- Push-on keeper for the axle pins of a toy claw. A child presses it on by hand, and it must stay on while the joint works.
- The pin's end is a 2.0 mm aluminium shank, 2.1 mm over the crests of its knurl, with a 0.3 mm chamfer; at least 4.8 mm of it stands free.
- One face bears on a plywood link that already grips the pin in a 1.9 mm hole.
- At one place two collars sit with centres 11.2 mm apart and a 2 mm thick blade midway between them. At another, two sit side by side with centres 8 mm apart and nothing between them, so the radius must stay below 4 mm.
- There is no steady pull along the pin, only knocks and twisting of the jaws.
- Indoors, with drips of water.
- 600,000 a year.

Friction alone has to hold it, so the bore is 1.9 mm on a 2.0 mm shank. The crests of the pin's knurl, 2.1 mm across, stretch the bore by 0.2 / 1.9 = 11 percent, which LDPE takes without cracking, where a brittle plastic such as polystyrene would split. Water does not affect it. At 600,000 a year injection moulding is the natural process.

The collar is 5.2 mm across and 2 mm high. It leaves 2 mm to the blade and 2.8 mm between the closest two collars. It covers less than half of the free shank, so the pin's end shows that it is fully on.

A 0.3 mm chamfer in the bearing face guides the pin in. The outside has 1° of draft, narrowing away from that face, and the far edge is rounded to 0.3 mm for the fingers.

The part in CadQuery (millimetres):

```python
"""Collar. The face on z = 0 bears on the wood, and the pin enters there."""

import cadquery as cq

PIN_D = 2
LEAD_IN, EDGE_R = 0.3, 0.3
GRIP_HOLE_D = PIN_D - 0.1  # in wood and collar, 0.2 tight on the crests of the knurl
COLLAR_D, COLLAR_H, COLLAR_DRAFT = 5.2, 2, 1

collar = (
    cq.Workplane("XY")
    .circle(COLLAR_D / 2)
    .extrude(COLLAR_H, taper=COLLAR_DRAFT)
    .faces(">Z")
    .edges()
    .fillet(EDGE_R)
    .faces(">Z")
    .workplane()
    .hole(GRIP_HOLE_D)
    .faces("<Z")
    .edges(cq.selectors.RadiusNthSelector(0))
    .chamfer(LEAD_IN)
)

result = collar
```
